A robot's drive shaft runs in one bearing in its gearbox and another in a bracket outside the frame rail. Your part joins gearbox and bracket above the rail, and has to keep those two bearings in line.

Datum: the gearbox plate's outer face. The bracket's inner face is parallel to it, 65.1 mm away. Both plates are 6.35 mm thick, with 8 mm reamed holes facing each other. On the gearbox side another part fills the far 3 mm of the hole.

An M5 screw comes through each hole. The gearbox screw ends 9 mm beyond the datum face, and the bracket screw ends 7.7 mm inside the bracket's inner face.

Allow 100 N along the part, either way, and 150 N across it when the motors stall. Each robot takes four, for one robot a year.

Alignment matters more than strength here. Screws alone would leave the plates free to shift by the play in their holes, so each end has a spigot, 7.97 mm in diameter and 3 mm long, that enters the reamed hole with 0.03 mm of play. Three millimetres also stays clear of the part on the other side of the gearbox plate.

Between the spigots the body is 12.7 mm in diameter and 65.1 mm long. Its shoulders set the distance between the plates and keep them square. It is turned from 6061-T6 bar, which brings the spigots and body onto one axis.

Both ends are tapped M5, 15 mm deep. The longer screw reaches 12 mm into its end, so neither bottoms. With the ends held square, 150 N across the part bends it with 150 × 32.5 mm = 4.9 N·m, or about 25 MPa.

CAD program (CadQuery, mm):

```python
"""Upper standoff. It stands on the end of its gearbox spigot, z = 0; the gearbox plate's outer face lies at z = 3."""

import cadquery as cq

TUBE = 25.4
PLATE = 6.35
LEAD_IN = 0.5
FLANGE = 1.6
DOWEL_HOLE, DOWEL_L, SPIGOT_PLAY = 8, 3, 0.03  # reamed for the spigots that line one plate up with the next
SPIGOT = (DOWEL_HOLE - SPIGOT_PLAY, DOWEL_L)
RAIL_Y = 280
RAIL_IN, RAIL_OUT = RAIL_Y - TUBE / 2, RAIL_Y + TUBE / 2
SPROCKET_L = 12.7
SPROCKET_Y = tuple(RAIL_IN - PLATE - FLANGE - k * SPROCKET_L for k in (1, 2))
BOX_OUT = SPROCKET_Y[1] - PLATE
# steps: (diameter, length) upward from z = 0
UPPER_STANDOFF = dict(steps=(SPIGOT, (12.7, RAIL_OUT - BOX_OUT), SPIGOT), tap=5)  # lines the bracket's bearing up with the gearbox, and stays it against nodding


def tap_depth(thread):
    return 3 * thread


def contour(steps):
    """The outside of a turned piece as (radius, z), with a lead-in at each end."""
    points, z = [], 0
    for d, length in steps:
        points += [(d / 2, z), (d / 2, z + length)]
        z += length
    (first, _), (last, _) = points[0], points[-1]
    return [(first - LEAD_IN, 0), (first, LEAD_IN), *points[1:-1], (last, z - LEAD_IN), (last - LEAD_IN, z)]


def turned(steps, tap):
    """A stepped round along Z from 0, tapped at both ends."""
    outside = contour(steps)
    length = outside[-1][1]
    return (
        cq.Workplane("XZ")
        .polyline([(0, 0), *outside, (0, length)])
        .close()
        .revolve(360, (0, 0, 0), (0, 1, 0))
        .faces(">Z")
        .workplane()
        .hole(tap, tap_depth(tap))
        .faces("<Z")
        .workplane()
        .hole(tap, tap_depth(tap))
    )


def make_upper_standoff():
    return turned(**UPPER_STANDOFF)


result = make_upper_standoff()
```
